We need a seat that holds half of an inductive coupler on the wall of a vacuum tube. The other half rides past on a moving beam, 4 mm in front of it.

Take the upright wall face and the coupler's level underside as datums. The coupler is 52 mm deep, 40 mm wide and weighs 160 g. Its front face stands 65 mm from the wall. It has four M5 threads from below, 14 mm deep, in a 36 mm (outward) by 28 mm pattern centred 39 mm from the wall. The wall offers two M8 studs, 40 mm apart, 43 mm below the coupler's underside. The fitter dresses and packs the seat where the wall curves.

Nothing may stand in front of the coupler's face. The place is dry and at 10 Pa. Eight a year.

The load is under 2 N plus a cable, so position matters and strength doesn't. A piece of standard 65 x 65 x 5 mm aluminium angle already has both faces, square to each other. It only needs sawing to 70 mm and drilling.

The 65 mm leg ends exactly flush with the coupler's front face, so the passing half keeps its full 4 mm. Four 5.5 mm holes at 21 and 57 mm from the wall take the M5 screws; the outer pair keeps 8 mm to the edge. The 5 mm leg leaves 11 mm of a 16 mm screw for the coupler's thread.

The other leg hangs down the wall, out of the coupler's way. Its two 9 mm holes stand 40 mm apart and leave 0.5 mm of play round each stud for lining up the pair. Bare aluminium will do, since the place is dry.

The part in CadQuery (millimetres):

```python
"""Coupler seat, drawn upside down: the wall is at y = 0, the coupler's underside at z = 0, and z points down the wall."""

import cadquery as cq

CLEAR = {3: 3.4, 4: 4.5, 5: 5.5, 6: 6.6, 8: 9, 10: 11, 12: 13.5, 16: 17.5}  # ISO 273, medium
COUPLER_L = 52
WALL_COUPLER_SCREWS = (18, 14)
SEAT_LEG, SEAT_T, SEAT_L = 65, 5, 70
HANDS = (1, -1)


def corners(x, y):
    return [(i * x, j * y) for i in HANDS for j in HANDS]


def angle_section(w, h, wall):
    return (
        cq.Workplane("YZ")
        .polyline([(0, 0), (w, 0), (w, wall), (wall, wall), (wall, h), (0, h)])
        .close()
    )


WALL_COUPLER_POINTS = corners(*WALL_COUPLER_SCREWS)

coupler_holes = (
    cq.Workplane("XY")
    .pushPoints([(y, SEAT_LEG - COUPLER_L / 2 + x) for x, y in WALL_COUPLER_POINTS])
    .circle(CLEAR[5] / 2)
    .extrude(SEAT_T)
)
wall_holes = (
    cq.Workplane("XZ")
    .pushPoints([(hand * SEAT_L / 3.5, SEAT_LEG / 1.5) for hand in HANDS])
    .circle(CLEAR[8] / 2)
    .extrude(-SEAT_T)
)

seat = (
    angle_section(SEAT_LEG, SEAT_LEG, SEAT_T)
    .extrude(SEAT_L / 2, both=True)
    .cut(coupler_holes)
    .cut(wall_holes)
)

result = seat
```
